- A removable floor that carries four batteries low in an underwater vehicle, and trim weights beneath.
- Datum: the middle of the room on the centreline; aft is positive.
- It hangs under two rails, 38.1 mm wide and centred 364 mm to each side, with M8 threads at −150 and +150 mm.
- Batteries: 381 mm across, 130 mm long, 14.3 kg each. Their M8 threads lie 165 mm to each side, at −136.5, −5.5, +125.5 and +256.5 mm.
- Trim weights: up to three steel plates of 6.5 kg, with holes for M8 at 80 mm to each side and 170 mm fore and aft.
- Foam blocks lie flat against the underside, from 128 to 350 mm out and from −325.6 to +314.4 mm along.
- Foam in the hull stands beside the batteries, from 192 mm out.
- Room: frames at −326 and +326 mm; the skin is 384 mm out.
- Flooded with seawater. It goes in from below, loaded, on a jack.
- Six a year.

Batteries and trim weights come to 77 kg, or 750 N, between screws 728 mm apart. A 12.7 mm plate sags about 0.8 mm, even with all the load in the middle. A 6 mm plate would sag nearly 8 mm. The thickness also leaves room for 8 mm of M8 thread for the trim screws, so no nuts are needed. But these holes come out under the batteries. Threaded right through, they would let a 30 mm screw, long enough for three trim plates, stand 4.6 mm into a battery when only two are fitted. So the thread stops 4.7 mm below the top, and only its 6.8 mm core hole runs on. A screw that is too long jams there with its head off the trim plates, and must be changed, not forced. The right screws are 25 mm long for three plates, 20 mm for two and 12 mm for one, which gives them about four and a half to six turns. These lengths must be engraved on the underside, ahead of the trim plates, before the plate is anodised; the model doesn't show them.

It is one flat laser-cut plate of 6061, 756 × 624 mm. That leaves 6 mm to the skin and 14 mm to each frame. The load comes closer: the aft battery overhangs the plate and clears its frame by 4.5 mm, the batteries clear the foam beside them by 1.5 mm, and the foam underneath clears the forward frame by only 0.4 mm. That foam must be cut back by 3 mm at its forward end before it is fitted, and the loaded deck must be guided straight up on its jack. The model doesn't have the cut in the foam yet: it shows only the plate.

The eight battery screws are countersunk from below, because the foam must lie flat there. Four plain holes take the screws into the rails. These lie outboard of the foam and can be reached from underneath. All holes are drilled in a jig, and the plate is hard-anodised against seawater.

CAD program (CadQuery, mm):

```python
"""Fore deck."""

import cadquery as cq

BOW_JOINT = 1600
BAY_FRONT = 2290
PLATE, THIN_PLATE = 19.05, 12.7
RAIL_W = 38.1
LOWER_RAIL = (345, -300)
DECK_HALF = 378
DECK_SHORT = 14
DECK_SCREWS = (-150, 150)
TRIM_SCREWS = (80, 170)
TRIM_THREAD = 8  # it stops short of the batteries; only the core hole runs on
MODULE_PITCH = 131
MODULE_SCREWS = 165
M8, M8_CORE, M8_CLEAR = 8, 6.8, 9
SUNK_HEAD = 2.24


def mirrored(*points):
    return [(side * x, y) for x, y in points for side in (1, -1)]


front, back = BOW_JOINT + PLATE, BAY_FRONT - PLATE
middle = (front + back) / 2

# Stations of the battery modules, which leave the cable end of a short room free.
modules = [back - 4 - 4 * MODULE_PITCH + (k + 0.5) * MODULE_PITCH for k in range(4)]

deck_screws = mirrored(*[(LOWER_RAIL[0] + RAIL_W / 2, y) for y in DECK_SCREWS])
module_screws = mirrored(*[(MODULE_SCREWS, y - middle) for y in modules])
trim_screws = mirrored(TRIM_SCREWS, (TRIM_SCREWS[0], -TRIM_SCREWS[1]))

# All screws enter from below
from_below = cq.Workplane(cq.Plane(origin=(0, 0, 0), xDir=(-1, 0, 0), normal=(0, 0, -1)))

plate = (
    cq.Workplane("XY")
    .box(2 * DECK_HALF, back - front - 2 * DECK_SHORT, THIN_PLATE, centered=(True, True, False))
    .edges("|Z")
    .fillet(10)
    .copyWorkplane(from_below)
    .pushPoints(deck_screws)
    .hole(M8_CLEAR)
    .pushPoints(module_screws)
    .cskHole(M8_CLEAR, SUNK_HEAD * M8, 90)
    .pushPoints(trim_screws)
    .cboreHole(M8_CORE, M8, TRIM_THREAD)
)

result = plate
```
